Where the flat lead of an RC servo leaves its case, it must be held against tugs, kept from bending sharply and sealed against water and mud (IP68). The lead has three round cores of 1.2 mm side by side at 1.2 mm pitch, joined by a 0.5 mm web. It leaves through a slot 5 mm wide and 2.6 high in a 1.1 mm wall, open at the top until the case is closed over it; there are 2 mm free behind the wall and 9 mm in front of it. The case's seam gasket, a 0.6 mm rubber cord, crosses the open top of the slot; it lies in a step 0.7 mm wide and 0.45 high, cut in the upper part of the case along the inner side of the wall. The maker needs 50,000 a year.

A separate grommet would leave a leak path along three round cores, so this one is moulded straight onto the lead in TPU. It fills the valleys between the cores and bonds to them.

The neck is 5.3 x 2.9 mm in a slot of 5 x 2.6, so each face is squeezed by 0.15 mm when the case closes. That leaves 0.85 mm of rubber round the cores to take the squeeze. On top, the case itself bears on the neck only along the outer 0.4 mm of the wall; over the other 0.7 mm the seam gasket presses on it and closes the seam.

A flange of 6.6 x 4 x 1 mm on each side of the wall stops the lead from being pulled out or pushed in. Outside, a 4 mm nose tapers from 5.6 x 3.3 to 4.9 x 2.5, so the stiffness falls off toward the free lead. With its flange it stands 5 mm out, inside the 9 mm allowed.

The part in FreeCAD (millimetres):

```python
"""Strain relief. It is moulded over the lead, and bonds to it. Its origin lies on the outside of the case, and the nose points to -x."""

import math

import FreeCAD as App
import Part
from FreeCAD import Vector

CASE_L = 40.2
REGISTER_L = 38
CORE_D, CORE_WEB = 1.2, 0.5
RELIEF_NECK, RELIEF_FLANGE, RELIEF_FLANGE_T, RELIEF_BEVEL = (5, 2.6), (6.6, 4), 1, 0.3  # width, height
RELIEF_ROOT, RELIEF_TIP, RELIEF_NOSE_L, RELIEF_R = (5.6, 3.3), (4.9, 2.5), 4, 0.6
RELIEF_SQUEEZE = 0.15  # on each face of the neck
RIM = (CASE_L - REGISTER_L) / 2


def rounded_rectangle(x, width, height, r):
    """A wire across the x axis, centred on it."""
    y, z = width / 2, height / 2
    k = r * (1 - math.sqrt(0.5))  # from the sharp corner to the middle of the arc, along y and z

    def line(a, b):
        return Part.LineSegment(Vector(x, *a), Vector(x, *b)).toShape()

    def arc(a, b, c):
        return Part.Arc(Vector(x, *a), Vector(x, *b), Vector(x, *c)).toShape()

    return Part.Wire([
        line((-y + r, -z), (y - r, -z)),
        arc((y - r, -z), (y - k, -z + k), (y, -z + r)),
        line((y, -z + r), (y, z - r)),
        arc((y, z - r), (y - k, z - k), (y - r, z)),
        line((y - r, z), (-y + r, z)),
        arc((-y + r, z), (-y + k, z - k), (-y, z - r)),
        line((-y, z - r), (-y, -z + r)),
        arc((-y, -z + r), (-y + k, -z + k), (-y + r, -z)),
    ])


def lead_length():
    """The length of the flat lead that lies in the strain relief's mould."""
    x = -2 * RELIEF_NOSE_L
    r, z = CORE_D / 2, CORE_WEB / 2
    c = math.sqrt(r**2 - z**2)  # from a core's centre to where the web meets its surface

    def line(a, b):
        return Part.LineSegment(Vector(x, *a), Vector(x, *b)).toShape()

    def arc(a, b, d):
        return Part.Arc(Vector(x, *a), Vector(x, *b), Vector(x, *d)).toShape()

    outline = Part.Wire([
        arc((CORE_D - c, -z), (CORE_D + r, 0), (CORE_D - c, z)),
        line((CORE_D - c, z), (c, z)),
        arc((c, z), (0, r), (-c, z)),
        line((-c, z), (-CORE_D + c, z)),
        arc((-CORE_D + c, z), (-CORE_D - r, 0), (-CORE_D + c, -z)),
        line((-CORE_D + c, -z), (-c, -z)),
        arc((-c, -z), (0, -r), (c, -z)),
        line((c, -z), (CORE_D - c, -z)),
    ])
    return Part.Face(outline).extrude(Vector(4 * RELIEF_NOSE_L, 0, 0))


width, height = [size + 2 * RELIEF_SQUEEZE for size in RELIEF_NECK]
neck = Part.makeBox(RIM, width, height, Vector(0, -width / 2, -height / 2))

outer_flange, inner_flange = [
    Part.Face(rounded_rectangle(x, *RELIEF_FLANGE, RELIEF_R)).extrude(Vector(RELIEF_FLANGE_T, 0, 0))
    for x in (-RELIEF_FLANGE_T, RIM)
]
outer_flange = outer_flange.makeChamfer(
    RELIEF_BEVEL, [e for e in outer_flange.Edges if abs(e.CenterOfMass.x + RELIEF_FLANGE_T) < 1e-6]
)

nose = Part.makeLoft([
    rounded_rectangle(-x, *size, RELIEF_R)
    for x, size in ((RELIEF_FLANGE_T, RELIEF_ROOT), (RELIEF_FLANGE_T + RELIEF_NOSE_L, RELIEF_TIP))
], True)

relief = neck.multiFuse([outer_flange, inner_flange, nose])
relief = relief.cut(lead_length())

result = relief
Part.show(result)
```
